A damper's piston needs a liner to run in, and the oil above the piston needs a way down past it. Heights start at the liner's foot.

The liner stands on a shoulder in a 30 mm bore, and the end cap meets its top at 59 mm. The piston is 24.9 mm in diameter, with a PTFE seal whose upper edge never rises past 55.6. Oil from above the piston must reach a 4 mm port in the outer bore's wall, at height 8, at up to 78 ml/s. It mustn't leak to the oil below the piston; a 27 × 1.5 O-ring is available.

Pressure inside reaches 270 bar with none outside, or 210 outside with none inside. The piston slides at every step, in clean oil. One goes into each of 4,000 dampers a year.

The piston's bore has to be round, smooth and hard. The sleeve is turned and fine-bored to 25 mm in one chucking from 7075-T6 tube, then hard anodised.

Its outside doubles as the oil's channel. Between a land at each end it is turned down to 28 mm, which leaves a 1 mm gap in the 30 mm bore, or 91 mm². Four notches in the top edge, 4 mm wide and 3 high, let the oil into the gap. Where it turns down, they leave at least 4 × 4 × 1 = 16 mm², more than the port's 12.6. They start at height 56, and the seal stops 0.4 mm short of them.

The lower land carries the O-ring in a 2 mm groove, below the port. Its 1.2 mm of radial room squeezes the 1.5 mm cord by a fifth.

The thinned wall is 1.5 mm, and 1.3 behind the O-ring. There, at 270 bar, the inner face sees 27 × (13.8² + 12.5²) / (13.8² - 12.5²) = 274 MPa, against a yield near 500. A 0.7 mm chamfer leads the piston's seal in.

The part in CadQuery (millimetres):

```python
"""Sleeve. The piston runs in it; the gap round it leads the oil from above the piston down to the port in the outer bore. Its foot is at z = 49."""

import cadquery as cq

groove = lambda r, root, z, width: [(r, z), (root, z), (root, z + width), (r, z + width)]
BORE_R = 12.5
JACKET_R = 15
BODY_R = 17.5
SLEEVE_FOOT = 49
SLEEVE_TOP = 108
JACKET_GROOVE_R = 13.8
JACKET_GROOVE_W = 2
JACKET_RINGS = (SLEEVE_FOOT + 1, SLEEVE_TOP + 0.8)
LAND_R = JACKET_R - 0.03
SLEEVE = [
    (BORE_R, SLEEVE_FOOT),
    (LAND_R - 0.4, SLEEVE_FOOT),
    (LAND_R, SLEEVE_FOOT + 0.4),
    *groove(LAND_R, JACKET_GROOVE_R, JACKET_RINGS[0], JACKET_GROOVE_W),
    *groove(LAND_R, 14, 53, 53),
    (LAND_R, SLEEVE_TOP),
    (BORE_R + 0.7, SLEEVE_TOP),
    (BORE_R, SLEEVE_TOP - 0.7),
]
SLEEVE_PORT_W, SLEEVE_PORT_H = 4, 3

sleeve = cq.Workplane("XZ").polyline(SLEEVE).close().revolve(360, (0, 0), (0, 1))

port = cq.Workplane("XY", origin=(0, 0, SLEEVE_TOP - SLEEVE_PORT_H)).box(
    2 * BODY_R, SLEEVE_PORT_W, SLEEVE_PORT_H, centered=(True, True, False)
)
for angle in (0, 90):
    sleeve = sleeve.cut(port.rotate((0, 0, 0), (0, 0, 1), angle))

result = sleeve
```
